Please design the spring that locks the sliding bridge of a pair of goggles. It must hold the slide against 50 N, and let go when a button is pushed with 5 to 15 N, within 1 mm of stroke.

Datum: the button's axis, x along the bridge, z up.

- The sleeve's channel runs to x = ±10.5. Behind the 1 mm thick slide it leaves 0.6 mm of depth and 13.1 mm of height. The sleeve's rear lips cover everything beyond z = ±5.1.
- The slide has 2 mm square openings centred at x = 2, z = ±3.2 in each locked position.
- The button ends in a 2.4 mm stem with a 1.6 mm tail, to be riveted to your part.
- A guard behind has two tenons, 2.4 x 0.7 mm and 0.35 mm high, at x = 6.3, z = ±4.65. They pass the pull to the sleeve. The guard also stops anything that moves back 1.32 mm, except at a 3.2 mm hole on the button's axis, through which the tail is riveted.

It works in damp, salty air, unpainted. 30,000 a year.

The pull acts along the plate and the push across it, so a tongue cut in a thin plate can be stiff to one and soft to the other. I stamp it from hard 301 stainless, 0.4 mm thick and 20.8 x 12.8 mm, which needs no coating.

The tongue is rooted 8.5 mm from the button and tapers from 5.4 to 2.8 mm. It is set 0.8° toward the slide, so a 1 mm push bends it 1 + 8.5 x sin 0.8° = 1.12 mm. An even one on a rigid root would be strained 1.5 x 0.4 x 1.12/8.5² = 0.93%, more than hard 301 springs back from. With the taper and a frame that flexes too, I estimate 0.67%, and release at about 6 N. Both need testing, with the tongue set 0.8° toward the slide. The program draws it with this set, as it lies when free, with the lugs about 0.15 mm further forward than when locked. The slide presses it flat. Made flat, it wouldn't press the lugs home.

Two lugs 1.7 mm wide are bent 42° on a 2.4 mm inside radius and reach about 0.8 mm into the slide. They sit 10.5 mm from the root, so a 1 mm push lifts them at least 1.2 mm.

Two 2.5 x 0.9 mm slots fit the tenons. Each bears 25 N on 0.7 x 0.35 mm, about 100 MPa.

CAD program (CadQuery, mm):

```python
"""Spring plate."""

from math import cos, radians, sin
import cadquery as cq

SOLDER_GAP = 0.1  # beside the guard
T = 1
BEND_R = 0.8
TAIL_HOLE = 1.7
SLEEVE_H = 16
SLEEVE_LIP = 1.1
SPRING_T, SPRING_L, SPRING_W, SPRING_SLIT = 0.4, 20.8, 12.8, 0.5
TONGUE_ROOT, ROOT_W, TONGUE_W, ROOT_R = -8.5, 5.4, 2.8, 0.9  # the tapered tongue and its frame flex together; the lock lets go at about 6 N
TONGUE_FREE = 0.8  # degrees that the tongue is set toward the slide, so that it presses on it
TOOTH_X, TOOTH_W, TOOTH_Z, TOOTH_BEND, TOOTH_FLAT = 2, 1.7, 1.8, 42, 0.3  # the tongue's locking lugs
GUARD_T = 0.7
TENON_X = 6.3
TENON_L = 2.4
HEM_Z = SLEEVE_H / 2 - T - BEND_R
GUARD_W = 2 * (HEM_Z - SLEEVE_LIP - SOLDER_GAP)


def both_edges(*corners):
    """An outline of corners (x, y) from its upper half."""
    return [*corners, *[(x, -y) for x, y in corners[::-1]]]


TOOTH_R = 6.5 * SPRING_T
TOOTH_END = TOOTH_Z + TOOTH_R * radians(TOOTH_BEND) + TOOTH_FLAT
TONGUE_TIP = TOOTH_X + TOOTH_W / 2
SET_LINE = [(TONGUE_ROOT + 0.1, SPRING_T / 2, z) for z in (0, 1)]  # on the rear face, just clear of the window's end


def spring_window():
    """The cut that frees the tongue and its locking lugs."""
    left, border = TONGUE_TIP - TOOTH_W, TOOTH_END + SPRING_SLIT
    tongue = both_edges((TONGUE_ROOT, ROOT_W / 2), (left, TONGUE_W / 2), (left, TOOTH_Z), (TONGUE_TIP, TOOTH_Z))
    frame = both_edges((TONGUE_ROOT, border), (TONGUE_TIP + SPRING_SLIT, border))
    neck = cq.selectors.BoxSelector(
        (left - 0.1, -1, -TONGUE_W / 2 - 0.1), (left + 0.1, 1, TONGUE_W / 2 + 0.1)
    )
    return (
        cq.Workplane("XZ")
        .polyline(frame + tongue[::-1])
        .close()
        .extrude(SPRING_T, both=True)
        .edges("|Y and <X")
        .fillet(ROOT_R)
        .edges("|Y and >X")
        .fillet(0.3)
        .edges("|Y")
        .edges(neck)
        .fillet(0.2)
    )


def tooth_point(r, angle, flat=0):
    """A point of the lug's section, at radius r of its bend and so far along the flat end."""
    a = radians(angle)
    return (-TOOTH_R + r * cos(a) - flat * sin(a), TOOTH_Z + r * sin(a) + flat * cos(a))


MORTISE = (TENON_L + 0.1, GUARD_T + 0.2)
MORTISES = [(TENON_X, side * (GUARD_W - GUARD_T) / 2) for side in (1, -1)]

mortises = (
    cq.Workplane("XZ")
    .pushPoints(MORTISES)
    .rect(*MORTISE)
    .extrude(SPRING_T, both=True)
    .edges("|Y")
    .fillet(0.1)
)

inner, outer = TOOTH_R - SPRING_T / 2, TOOTH_R + SPRING_T / 2
tooth = (
    cq.Workplane("YZ", origin=(TOOTH_X - TOOTH_W / 2, 0, 0))
    .moveTo(*tooth_point(outer, 0))
    .threePointArc(tooth_point(outer, TOOTH_BEND / 2), tooth_point(outer, TOOTH_BEND))
    .lineTo(*tooth_point(outer, TOOTH_BEND, TOOTH_FLAT))
    .lineTo(*tooth_point(inner, TOOTH_BEND, TOOTH_FLAT))
    .lineTo(*tooth_point(inner, TOOTH_BEND))
    .threePointArc(tooth_point(inner, TOOTH_BEND / 2), tooth_point(inner, 0))
    .close()
    .extrude(TOOTH_W)
    .rotate(*SET_LINE, -TONGUE_FREE)
)

# The tongue's set: a layer turned about the line is cut off its rear, and another is added to its front.
layer = cq.Workplane("XY", origin=(TONGUE_ROOT - SPRING_SLIT / 2, SPRING_T / 2, 0)).box(
    TONGUE_TIP - TONGUE_ROOT + SPRING_SLIT, SPRING_T / 2, ROOT_W + 2 * ROOT_R, centered=(False, False, True)
)

plate = (
    cq.Workplane("XZ")
    .rect(SPRING_L, SPRING_W)
    .extrude(SPRING_T / 2, both=True)
    .edges("|Y")
    .fillet(1)
    .cut(layer.rotate(*SET_LINE, -TONGUE_FREE))
    .union(layer.translate((0, -SPRING_T, 0)).rotate(*SET_LINE, -TONGUE_FREE))
    .faces(">Y")
    .workplane(origin=(0, 0, 0))
    .hole(TAIL_HOLE)
    .cut(mortises)
    .cut(spring_window())
    .union(tooth)
    .union(tooth.mirror("XY"))
)

result = plate
```
